- Pressure tube of a double-acting cylinder that clamps a grapple's jaw. Two per grapple, 1,000 a year.
- Datum: the end face at the cap; distances along the axis.
- Bore 50.8 mm, for a 50.5 mm piston with a polyurethane seal. The piston works between 28 and 259 mm.
- Cap: welded on at 0, with a 50.6 × 4 mm spigot.
- Gland: screws in at the other end, M54 × 1.5, its head seating at 348.2 mm. Its O-ring seals in the bore at 318 to 324 mm.
- Welded on in one line: port bosses, 24 mm, at 23 and 262 mm; guard posts, 18 mm, at 69 and 300 mm.
- Oil: up to 309 bar at the cap end. At full stroke the piston pushes the gland with 49 kN.
- It passes between plates 80 mm apart.
- Outdoors, painted.

Precision S355 tube of 63.5 mm outside gives a 6.35 mm wall. At 309 bar the hoop stress is 30.9 × 50.8 / 12.7 = 124 MPa. The port bosses sit in flat seats 2.5 mm deep. Even on the 3.85 mm left there the average is 204 MPa, before the welded boss helps.

The tube is turned, threaded, spot-faced and drilled. Ports and posts are welded on next, and the bore is honed after that, because their heat distorts it. The cap goes on last, against a 5 mm bevel.

The gland's thread sits in a 20 mm counterbore. A 3 mm relief at its root leaves 843 mm² of wall, so 49 kN gives 58 MPa. From there a 3 mm cone leads the seals into the bore.

The port holes are only 5 mm. The piston seal bridges the rod-end one during assembly, and neither lies in its working travel.

CAD program (CadQuery, mm):

```python
"""Barrel."""

import cadquery as cq

BARREL_D = 63.5
STROKE = 203.2
BORE = 50.8
FLAT_AT = 23
WELD_PLAY = 0.2
BARREL_BEVEL = 5
CAP_L, CAP_SPIGOT = 28, 4
STUD_L = 26
SEAT_L = 26
FINE_PITCH = 1.5
RELIEF_W = 3
GLAND_IN = 89
GLAND_THREAD = 54
MOUTH_L, MOUTH_LEAD, MOUTH_RELIEF = 20, 3, 54.4
PORTS_AT = (70, 309)
PORT_D = 24
PORT_SINK = 2.5
PORT_HOLE = 5
POSTS_AT = (116, 347)
POST_D = 18
POST_SINK = 1.5
ROD_AT = FLAT_AT + CAP_L + STROKE
GLAND_AT = ROD_AT + STUD_L + SEAT_L
BARREL_AT = FLAT_AT + CAP_L - CAP_SPIGOT
BARREL_L = GLAND_AT + GLAND_IN - BARREL_AT

barrel = (
    cq.Workplane("XY")
    .circle(BARREL_D / 2)
    .extrude(BARREL_L)
    .faces("<Z")
    .edges()
    .chamfer(BARREL_BEVEL)
    .faces(">Z")
    .workplane()
    .cboreHole(BORE, GLAND_THREAD, MOUTH_L)
)

# lead-in for the seals, and the thread relief above it
mouth_end = BARREL_L - MOUTH_L
mouth = (
    cq.Workplane("XZ")
    .polyline([
        (0, mouth_end - MOUTH_LEAD),
        (BORE / 2, mouth_end - MOUTH_LEAD),
        ((GLAND_THREAD - FINE_PITCH) / 2, mouth_end),
        (MOUTH_RELIEF / 2, mouth_end),
        (MOUTH_RELIEF / 2, mouth_end + RELIEF_W),
        (0, mouth_end + RELIEF_W),
    ])
    .close()
    .revolve(360, (0, 0, 0), (0, 1, 0))
)
barrel = barrel.cut(mouth)

crown = cq.Workplane("ZX", origin=(0, BARREL_D / 2, 0))
barrel = (
    barrel.copyWorkplane(crown)
    .pushPoints([(z - BARREL_AT, 0) for z in PORTS_AT])
    .cboreHole(PORT_HOLE, PORT_D + WELD_PLAY, PORT_SINK, BARREL_D / 2)
    .copyWorkplane(crown)
    .pushPoints([(z - BARREL_AT, 0) for z in POSTS_AT])
    .hole(POST_D + WELD_PLAY, POST_SINK)
)

result = barrel
```
